Tightening this piece squeezes the stem seal of a small vacuum valve, at assembly and again whenever the seal has worn. It screws onto an M14 x 1 neck. Taking the neck's top as zero, the thread runs down from -0.7 mm, the housing's flat shoulder is at -11.8 mm, and the loose ring to be pressed, 9.95 mm outside with a 6.1 mm hole, has its top at +1.2 mm. A 5.95 mm stem passes through, and a handle turns 16.2 mm above zero. The fitter uses a 17 mm spanner at 4 N m, which makes 2 kN of thrust. 2,000 a year are made.

A 17 mm hexagon bar in 304 already has the spanner's flats, so the nut needs no milling; it is turned, thread side first.

Inside, it is 7.2 mm deep to the roof. With the roof on the ring, the lower end sits at -6 mm, 5.8 mm above the shoulder, so only the roof's 1.2 mm gap to the neck limits take-up. About 5 mm of thread is engaged. A relief 1.6 mm wide and 14.2 mm in diameter lets the threading tool run out before the roof.

The roof is 2.8 mm thick; I estimate that it gives way at about 5.5 kN, against the 2 kN needed, which is still to be tested. Its 6.3 mm hole clears the stem by 0.175 mm a side and is still smaller than the ring's bearing face.

The total height is 10 mm, topped by a round crown 16.4 mm in diameter and 2 mm high.

The model, in build123d:

```python
"""Packing nut. Z runs up from its lower, threaded end, which sits 6 mm below the neck's top when fitted."""

from math import cos, radians, tan
from build123d import *

EDGE = 0.2  # broken edges
CHAMFER = 0.4
RELIEF_W = 1.6  # thread reliefs, wide enough for the tool's run-out
HEX_AF = 17  # across flats, for the fitter's spanner
NECK_D = 14
NUT_RELIEF_D = 14.2
NUT_H = 10
NUT_HOLE = 6.3
NUT_SLOPE = 20
CROWN_D, CROWN_H = 16.4, 2
NUT_ROOF = 2.8


def rise(run, angle):
    return run * tan(radians(angle))


HEX_R = HEX_AF / 2 / cos(radians(30))
NUT_DEPTH, NUT_HEX = NUT_H - NUT_ROOF, NUT_H - CROWN_H
NUT_BEVEL = rise(HEX_R - CROWN_D / 2, NUT_SLOPE)
NUT_LOWER = [(CROWN_D / 2, 0), (HEX_R, NUT_BEVEL)]
NUT_UPPER = [(HEX_R, NUT_HEX - NUT_BEVEL), (CROWN_D / 2, NUT_HEX), (CROWN_D / 2, NUT_H - CHAMFER), (CROWN_D / 2 - CHAMFER, NUT_H)]


def half_section(points, plane=Plane.XZ):
    with BuildSketch(plane) as section:
        with BuildLine():
            Polyline(*points, close=True)
        make_face()
    return section.sketch


with BuildPart() as nut:
    with BuildSketch():
        RegularPolygon(HEX_R, 6)
    extrude(amount=NUT_H)
    revolve(half_section([(0, 0), *NUT_LOWER, *NUT_UPPER, (0, NUT_H)]), Axis.Z, mode=Mode.INTERSECT)
    # M14 x 1 with its relief
    revolve(half_section([
        (0, 0), (NECK_D / 2 + EDGE, 0), (NECK_D / 2, EDGE), (NECK_D / 2, NUT_DEPTH - RELIEF_W),
        (NUT_RELIEF_D / 2, NUT_DEPTH - RELIEF_W), (NUT_RELIEF_D / 2, NUT_DEPTH), (0, NUT_DEPTH)]), Axis.Z, mode=Mode.SUBTRACT)
    Hole(NUT_HOLE / 2)

result = nut.part
```
